We need a seal that shows at a glance whether a needle's case has been opened.

The case is two plastic caps pushed together. With the joint at z = 0, each has a collar that is 8.8 mm across there and 8.7 at 6.4 mm from it. The nurse twists one cap against the other. That should take at most 150 N mm in all, and the caps' own friction already takes about 60. The seal must give way at the joint, not slide on the plastic.

Ethylene oxide has to reach the joint through or past it. The case must pass a 10 mm rack. It is put on by machine, 20 million times a year, and has to stay put for three years at room temperature.

A die cut strip of thin adhesive paper comes off a roll, tears cleanly and costs little. It is 9.5 mm high, so it holds 4.75 mm of each collar, and 0.06 mm thick. On collars that taper by only 0.1 mm it wraps as a straight rectangle. It runs 390° round, so the last 30° stick on its own start; even there the case stays about 9 mm across.

One row of slits lies on the joint, each 1.7 mm long at a 30° pitch. That leaves ties of 0.6 mm, 13 in all with the lap. At about 30 MPa for the paper they tear at 13 × 0.6 × 0.06 × 30 = 14 N. On a radius of 4.4 mm that is 62 N mm, and with the caps' friction about 120. The slits also let the gas in. Paper strength varies, so the twist must be tested.

The model, in build123d:

```python
"""Label."""

from build123d import *

COLLAR_D = 8.8
LABEL_H = 9.5
LABEL_T = 0.06
LABEL_WRAPS, LABEL_RISE = (270, 120), 0.07  # its last part rises and sticks on its first, at the back
SLIT_PITCH, SLIT_LEN, SLIT_W = 30, 1.7, 0.1  # perforation on the caps' joint; its ties tear before the adhesive slips


def make_wrap(angle):
    """A length of perforated label, curled from the y axis."""
    with BuildPart() as wrap:
        with BuildSketch(Plane.YZ), Locations(((COLLAR_D + LABEL_T) / 2, 0)):
            Rectangle(LABEL_T, LABEL_H)
        revolve(axis=Axis.Z, revolution_arc=angle)
        with PolarLocations(COLLAR_D / 2, angle // SLIT_PITCH, 90 + SLIT_PITCH / 2, angle):
            Box(SLIT_LEN, SLIT_LEN, SLIT_W, mode=Mode.SUBTRACT)
    return wrap.part


first, last = (make_wrap(angle) for angle in LABEL_WRAPS)
with BuildPart() as label:
    add(first)
    with Locations((COLLAR_D / 2, 0, 0)):
        Box(LABEL_T, LABEL_RISE, LABEL_H, align=(Align.MIN, Align.MIN, Align.CENTER))
    with Locations(Location((0, LABEL_RISE, 0), LABEL_WRAPS[0])):
        add(last)

result = label.part
```
